We need 20 wheels a year for the belt that turns a cleanroom robot's arm, three times slower than its flanged 20-tooth pinion; the belt has a 5 mm round-tooth pitch and is 15 mm wide. Measured from the belt's middle plane, the wheel sits on a thin-walled 19 mm tube, to which a cap clamps it between 9 and 18.5 mm below, drawn on by two M5 screws 30 mm apart; a hardened pin, 6 mm thick and 40 mm long, stands at a radius of 30 mm, 70 degrees anticlockwise from the cap, and reaches from 22.5 mm below to 17.5 mm above to meet the end stops of two axes. Neighbouring parts begin 19 mm below, or 17 mm at two fixed 6 mm pins at a radius of 42 mm, and 12.5 mm above, and the drive's peak torque of 24 N m acts on the clamp as well as on the pin.

Three to one from 20 teeth asks for 60. I turn the blank from 6061, cut the teeth on the mill, and hard-anodise them against wear. The rim is 17 mm wide, 1 mm more than the belt on each side, and has no flanges, since the pinion's keep the belt in place.

A key would cut into the thin tube, so the wheel is clamped. Below the rim is a 50 mm hub, 10 mm high, with half of it milled away for the cap. To hold 24 N m at a friction of 0.15, each M5 screw must pull 24,000 / (4 x 0.15 x 9.5) = 4,200 N. The hub has threaded holes 16 mm deep for them.

The pin is pressed into a hole through the full 17 mm of the rim. At the lower stop it takes 24 / 0.03 = 800 N, about 21 mm from the middle of the hole. That gives some 65 MPa at the hole's edge, which 6061 bears.

The part in FreeCAD (millimetres):

```python
"""Turn pulley. Half of its hub is cut away for the cap that clamps it on the shaft."""

import math
import FreeCAD as App
import Part
from FreeCAD import Vector

WHEEL_TEETH = 60
WHEEL_W = 17
TURN_SHAFT_D = 19
TURN_HUB_D = 50
TURN_HUB_H = 10
HUB_CAP_PITCH = 30
STOP_PIN_R = 30
STOP_PIN_D = 6
FINGER_ANGLE = 250
PRESS = 0.02
HTD = {3: (0.38, 0.8, 2), 5: (0.57, 1.17, 3.2)}  # by pitch: land under the pitch line, back over it, groove diameter
GROOVE_SUNK = {3: 0.25, 5: 0.55}  # by pitch: the groove's centre under the tips
UP = Vector(0, 0, 1)
BACK = Vector(0, 1, 0)
BOTH = (-1, 1)


def pitch_d(teeth, pitch):
    return teeth * pitch / math.pi


def toothed(teeth, pitch, z0, z1):
    """The rim of an HTD pulley."""
    land, _, groove_d = HTD[pitch]
    tip = pitch_d(teeth, pitch) / 2 - land
    rim = Part.makeCylinder(tip, z1 - z0, Vector(0, 0, z0))
    groove = Part.makeCylinder(groove_d / 2, z1 - z0 + 2, Vector(tip - GROOVE_SUNK[pitch], 0, z0 - 1))
    return rim.cut([groove.rotated(Vector(), UP, 360 * i / teeth) for i in range(teeth)])


STOP_PIN_ANGLE = FINGER_ANGLE - 90  # anticlockwise from the x axis; the cap lies at 90
TURN_HUB_LOW, HUB_CAP_H = -WHEEL_W / 2 - TURN_HUB_H, TURN_HUB_H - 0.5

wheel = toothed(WHEEL_TEETH, 5, -WHEEL_W / 2, WHEEL_W / 2)
half_hub = Part.makeCylinder(TURN_HUB_D / 2, TURN_HUB_H, Vector(0, 0, TURN_HUB_LOW), UP, 180).rotated(Vector(), UP, 180)
pulley = wheel.fuse(half_hub).removeSplitter()
pulley = pulley.cut(Part.makeCylinder(TURN_SHAFT_D / 2, TURN_HUB_H + WHEEL_W + 2, Vector(0, 0, TURN_HUB_LOW - 1)))

bore_rim = [
    e for e in pulley.Edges
    if isinstance(e.Curve, Part.Circle)
    and abs(e.Curve.Radius - TURN_SHAFT_D / 2) < 0.01
    and abs(e.CenterOfMass.z - WHEEL_W / 2) < 0.01
]
pulley = pulley.makeChamfer(0.5, bore_rim)

holes = [
    Part.makeCylinder(5 / 2, 16 + 1, Vector(s * HUB_CAP_PITCH / 2, -16, TURN_HUB_LOW + HUB_CAP_H / 2), BACK)
    for s in BOTH
]
stop_pin = Part.makeCylinder((STOP_PIN_D - PRESS) / 2, WHEEL_W + 2, Vector(STOP_PIN_R, 0, -WHEEL_W / 2 - 1))
holes.append(stop_pin.rotated(Vector(), UP, STOP_PIN_ANGLE))

result = pulley.cut(holes)
Part.show(result)
```
